This is the floor of a walking toy, 50,000 a year, and everything is located from the middle of its underside (x right, y rearward, z up, mm). A worm shaft runs along x = 0 at z = 4.2, with 12 mm worms from y = -43 to 40, a 10 mm collar at y = -49 to -47, a 15.7 mm gear at y = 52 to 55 and 3 mm journals at y = -52 to -55 and 57 to 59; six 27.7 mm wheels turn at x = ±17.6, y = 0 and ±28.3, undersides at z = 2.4, on studs with 4.5 mm hexagon feet; six legs pivot on 5 mm split pins at x = ±50.2, y = -41.8, 1 and 45.5, and one pin may push sideways with 45 N. It also carries a worm cover and frame at (±10.5, -54) and (±16.5, 47), z = 10.8, a gear case at (±15.5, 57) and a belly at (±16.5, 65), both at z = 8.5, and two fangs below at x = ±17.5, y = -47 and -55.5. To time the wheels, a 1.5 mm pin passes the plate and each wheel, 7 mm behind the centres of the front and rear wheels and 7 mm ahead of the middle ones. The rods that drive the legs have one, two or three holes, from front to rear, and each arm must show the same number.

One ABS moulding, opened along z, holds the worm shaft, wheels and hips in register. It is 2 mm thick, with an arm out to each hip hole of 5.2 mm.

The worms reach z = 4.2 - 6 = -1.8, below the underside, so a 13 mm slot lets them through. A bulged bridge near the middle ties the two sides together, and the largest bulge houses the gear behind a 1.8 mm wall. The journals lie in slots 3.2 mm wide that open upward, so the finished shaft drops in.

Each wheel has a 7.2 mm boss with a hexagon socket, which stops its stud from turning, and a raised rim round the screw's head underneath. Frame posts end in 4.2 mm spigots that locate what sits on them.

The arms are the weak spot. With a root 7.8 mm wide, a front arm would see 45 N × 18 mm / 20 mm³ = 40 MPa, about the yield of ABS, and a full push might bend it for good. So its rear edge runs straight from the hip to a root 11 mm wide: 45 N × 18 mm / 40 mm³ = 20 MPa, half the yield. The middle arms, 10.7 mm wide at the root, carry the most: 45 N × 20 mm / 38 mm³ = 24 MPa. All six arms need a test.

CAD program (FreeCAD, mm):

```python
"""Bottom plate."""

import math
import FreeCAD as App
import Part
from FreeCAD import Vector

DRAFT = 1.0
PIN_DRAFT = 0.6
PLAY = 0.2  # on the diameter of a running fit
SLIP = 0.1  # on a fit that stands still
PILOT = 1.8
SCREW_HOLE = 2.6
BOSS = 5.6
WORM_MODULE = 1.125
LEAD = math.pi * WORM_MODULE
WORM_HUB = 6.4
SHAFT_Z = 4.2
SHAFT_Y = (-51.3, 55.7)
CAP_FLOOR = 0.9
JOURNAL_D = 3
JOURNAL_L = 2.4
PIP_L = 0.4
END_PLAY = 0.15
BEARING_TOP = 5.8
WHEEL_X, WHEEL_Y = 17.6, (-8 * LEAD, 0, 8 * LEAD)
WHEEL_Z = 2.4
STUD_FOOT = 1.2
STUD_AF = 4.5
STUD_BOSS = 7.2
STUD_BOSS_TOP = 4.2
CRANK = 7
PLATE_T = 2
PLATE = [(9.5, -67.7, 2), (21.3, -57.5, 3), (21.8, -43, 4), (27, -39.3, 5), (36, -40.6, 20), (53.6, -50, 2), (57.9, -39.9, 2),
         (49, -35.4, 25), (29, -26.5, 3), (27.2, -19, 40), (27.5, -4.9, 3), (38, -5.1, 80), (49, -5.9, 60),  # a straight rear edge makes the front arm's root 11 wide
         (56.3, -5.6, 1.5), (56.3, 6.6, 1.5), (48, 7.5, 40), (26.3, 5.3, 3.5), (26.3, 18, 30), (33, 33, 40), (38.6, 39.9, 5),
         (49, 38.5, 40), (56.4, 39.1, 1.5), (56.4, 51.1, 1.5), (48, 51.5, 50), (36, 50.2, 60), (21.2, 50.7, 5), (20.4, 69.6, 2.5)]
SLOT_W, SLOT_Y = 13, (-43.3, 41.2)
BULGES = [(-52.2, -42, 5), (-50.9, -45.7, 8.6), (-3.9, 10.4, 9.6), (40, 51, 5), (50.1, 56.9, 10.2), (56, 59.5, 7.3)]  # from y, to y, radius
HOLLOWS = [(-52.7, -49, 3.1), (-49.7, -46.8, 6), (-48, 52, WORM_HUB / 2 + 0.35), (-5, 11.5, 7.7), (51.2, 55.6, 8.4), (55, 56.9, 4.5)]
SEAT_D, SEAT_H, SIGHT_HOLE, SIGHT_WAY = 8.2, 1.8, 1.7, (1, -1, 1)
GATE_MARKS = (-57, 63.8)
HIP_X, HIP_Y, PIVOT_D = 50.2, (-41.8, 1, 45.5), 5
MARKS_AT = [(34, -36.5), (33, 0), (29, 45)]
FRAME_POSTS = [(s * x, y) for x, y in ((10.5, -54), (16.5, 47)) for s in (-1, 1)]
CASE_POSTS = [(-15.5, 57), (15.5, 57)]
BELLY_POSTS = [(-16.5, 65), (16.5, 65)]
POST_TOP = 8.5
COVER_Z = 10.8
SPIGOT_D, SPIGOT_TOP = 4.3, 13.3  # pilots the worm cover and the top frame
FANG_X = 17.5
FANG_PEG = -47
FANG_SCREW = -55.5
FANG_PEG_D = 3.8
MARK_D, MARK_PITCH = 1.6, 3  # one, two or three holes in a rod, and as many pips on its arm of the plate
LEGS = [("front right", 1, 0), ("middle right", 1, 1), ("rear right", 1, 2),
        ("front left", -1, 0), ("middle left", -1, 1), ("rear left", -1, 2)]  # name, side, row
WHEELS = [(side * WHEEL_X, WHEEL_Y[row]) for _, side, row in LEGS]
HIPS = [(side * HIP_X, HIP_Y[row]) for _, side, row in LEGS]


def outline(corners):
    """A face inside the corners (x, y) or (x, y, radius)."""
    spots = [Vector(c[0], c[1], 0) for c in corners]
    bends = []
    for k, here in enumerate(spots):
        radius = corners[k][2] if len(corners[k]) > 2 else 0
        if not radius:
            bends.append((here, here, here))
            continue
        a = (spots[k - 1] - here).normalize()
        b = (spots[(k + 1) % len(spots)] - here).normalize()
        half = a.getAngle(b) / 2
        reach = radius / math.tan(half)
        middle = here + (a + b).normalize() * (radius * (1 / math.sin(half) - 1))
        bends.append((here + a * reach, middle, here + b * reach))
    edges = []
    for (start, middle, end), following in zip(bends, bends[1:] + bends[:1]):
        if start != end:
            edges.append(Part.Arc(start, middle, end).toShape())
        edges.append(Part.LineSegment(end, following[0]).toShape())
    return Part.Face(Part.Wire(edges))


def mirrored(half):
    return half + [(-c[0], *c[1:]) for c in reversed(half) if c[0]]


def rectangle(x0, x1, y0, y1):
    return [(x0, y0), (x1, y0), (x1, y1), (x0, y1)]


def block(corners, z0, z1):
    """An outline raised from z0 to z1."""
    return outline(corners).translated(Vector(0, 0, z0)).extrude(Vector(0, 0, z1 - z0))


def post(at, d, z0, z1, draft=0.0):
    """A round post or core pin, d across at z0; it narrows toward z1 by the draft."""
    foot, way, height = Vector(at[0], at[1], z0), Vector(0, 0, math.copysign(1, z1 - z0)), abs(z1 - z0)
    if not draft:
        return Part.makeCylinder(d / 2, height, foot, way)
    return Part.makeCone(d / 2, d / 2 - height * math.tan(math.radians(draft)), height, foot, way)


def peg(at, d, z0, z1):
    """A peg with a lead-in at its tip z1."""
    tip = z1 - math.copysign(0.35, z1 - z0)
    return post(at, d, z0, tip).fuse(post(at, d, tip, z1, 35))


def pilot(at, z0, z1):
    """The cored hole for a thread-forming screw that enters at z0."""
    return post(at, PILOT + 0.07, z0, z1, PIN_DRAFT)


def turned(corners):
    """An outline (radius, z) revolved about z."""
    face = outline(corners).rotated(Vector(0, 0, 0), Vector(1, 0, 0), 90)
    return face.revolve(Vector(0, 0, 0), Vector(0, 0, 1), 360)


def hexagon(across_flats):
    r = across_flats / math.sqrt(3)
    return [(r * math.cos(k * math.pi / 3), r * math.sin(k * math.pi / 3)) for k in range(6)]


def drum(y0, y1, radius, edge=0.0):
    """A drum about the worm shaft, with slightly conical ends."""
    lean = 0.035 * radius
    face = outline([(0, y0 - lean), (radius, y0, edge), (radius, y1, edge), (0, y1 + lean)])
    return face.revolve(Vector(0, 0, 0), Vector(0, 1, 0), 360).translated(Vector(0, 0, SHAFT_Z))


def plate_hollows():
    """Room for the shaft, its collar and its gear."""
    return [drum(y0, y1, radius) for y0, y1, radius in HOLLOWS]


def at_bearing(shape, end):
    """x runs along the journal at that end of the shaft, from its root; end: 0 at the front, 1 at the rear."""
    way = (-1, 1)[end]
    return shape.rotated(Vector(0, 0, 0), Vector(0, 0, 1), way * 90).translated(Vector(0, SHAFT_Y[end] + way * CAP_FLOOR, 0))


def bearing(end):
    """A slot with a lead-in, whose floor holds the journal at its height and whose blind end takes the pip."""
    half, thrust = (JOURNAL_D + PLAY) / 2, JOURNAL_L + PIP_L + END_PLAY
    floor, mouth = SHAFT_Z - JOURNAL_D / 2 - 0.03, BEARING_TOP - 0.45
    slot = [(half, floor, half - 0.05), (half, mouth), (half + 0.35, BEARING_TOP + 0.05)]
    lean = (BEARING_TOP - PLATE_T) * math.tan(math.radians(PIN_DRAFT))
    sections = [outline(rectangle(0.4 + by, thrust + 1.4 - by, -3.4 + by, 3.4 - by)).translated(Vector(0, 0, z)).OuterWire
                for by, z in ((0, PLATE_T), (lean, BEARING_TOP))]
    body = Part.makeLoft(sections, True, True)
    # the slot's outline (y, z) is raised along x
    channel = block(mirrored(slot), 0, thrust).rotated(Vector(0, 0, 0), Vector(1, 1, 1), 120)
    return at_bearing(body.cut(channel), end)


def make_bottom_plate():
    sockets, fang_screws = ([(s * FANG_X, y) for s in (-1, 1)] for y in (FANG_PEG, FANG_SCREW))
    sights = [(x, y + SIGHT_WAY[row] * CRANK) for (x, y), (_, _, row) in zip(WHEELS, LEGS)]
    posts = [(at, COVER_Z) for at in FRAME_POSTS] + [(at, POST_TOP) for at in CASE_POSTS + BELLY_POSTS]
    marks = [(side * (x + k * MARK_PITCH), y) for _, side, row in LEGS for x, y in [MARKS_AT[row]] for k in range(row + 1)]

    plate = block(mirrored(PLATE), 0, PLATE_T)
    plate = plate.makeFillet(0.5, [e for e in plate.Edges if e.CenterOfMass.z < 0.01])
    below = block(rectangle(-20, 20, -60, 70), -10, 1)
    plate = plate.multiFuse([drum(y0, y1, radius, 0.5).common(below) for y0, y1, radius in BULGES]).removeSplitter()

    for span in ((SLOT_Y[0], BULGES[2][0] - 0.3), (BULGES[2][1] + 0.3, SLOT_Y[1])):
        plate = plate.cut(block(rectangle(-SLOT_W / 2, SLOT_W / 2, *span), -2, 3))
    for hollow in plate_hollows():
        plate = plate.cut(hollow)

    plate = plate.multiFuse([bearing(end) for end in (0, 1)]).removeSplitter()
    seat = turned([(2.5, 0), (2.6, -SEAT_H, 0.2), (SEAT_D / 2 - 0.1, -SEAT_H, 0.6), (SEAT_D / 2, 0)])
    plate = plate.multiFuse([seat.translated(Vector(x, y, 0)) for x, y in WHEELS]).removeSplitter()
    plate = plate.multiFuse([post(at, 10, PLATE_T, WHEEL_Z - 0.05).fuse(peg(at, STUD_BOSS, PLATE_T, STUD_BOSS_TOP)) for at in WHEELS]).removeSplitter()
    plate = plate.multiFuse([post(at, BOSS, PLATE_T, top, DRAFT) for at, top in posts]
                            + [post(at, FANG_PEG_D + 2.8, PLATE_T, 4, DRAFT) for at in sockets]).removeSplitter()
    plate = plate.multiFuse([peg(at, SPIGOT_D - SLIP, COVER_Z, SPIGOT_TOP - 0.1) for at in FRAME_POSTS]
                            + [post(at, MARK_D, PLATE_T, PLATE_T + 0.3, 20) for at in marks]).removeSplitter()

    stud = block(hexagon(STUD_AF), STUD_FOOT, STUD_BOSS_TOP)
    plate = plate.cut([stud.translated(Vector(x, y, 0)) for x, y in WHEELS])
    plate = plate.cut([post(at, SCREW_HOLE, 0, 3) for at in WHEELS + fang_screws]
                      + [post(at, SIGHT_HOLE, 0, 3) for at in sights]
                      + [post(at, PIVOT_D + PLAY, 0, 3) for at in HIPS]
                      + [pilot(at, SPIGOT_TOP, SPIGOT_TOP - 8.6) for at in FRAME_POSTS]
                      + [pilot(at, POST_TOP, POST_TOP - 7.3) for at in CASE_POSTS + BELLY_POSTS]
                      + [post(at, FANG_PEG_D, 0, 4) for at in sockets]
                      + [post((0, y), 3.6, 0, 0.5, 45).cut(post((0, y), 1.2, 0.5, 0.15)) for y in GATE_MARKS])
    return plate.removeSplitter()


result = make_bottom_plate()
Part.show(result)
```
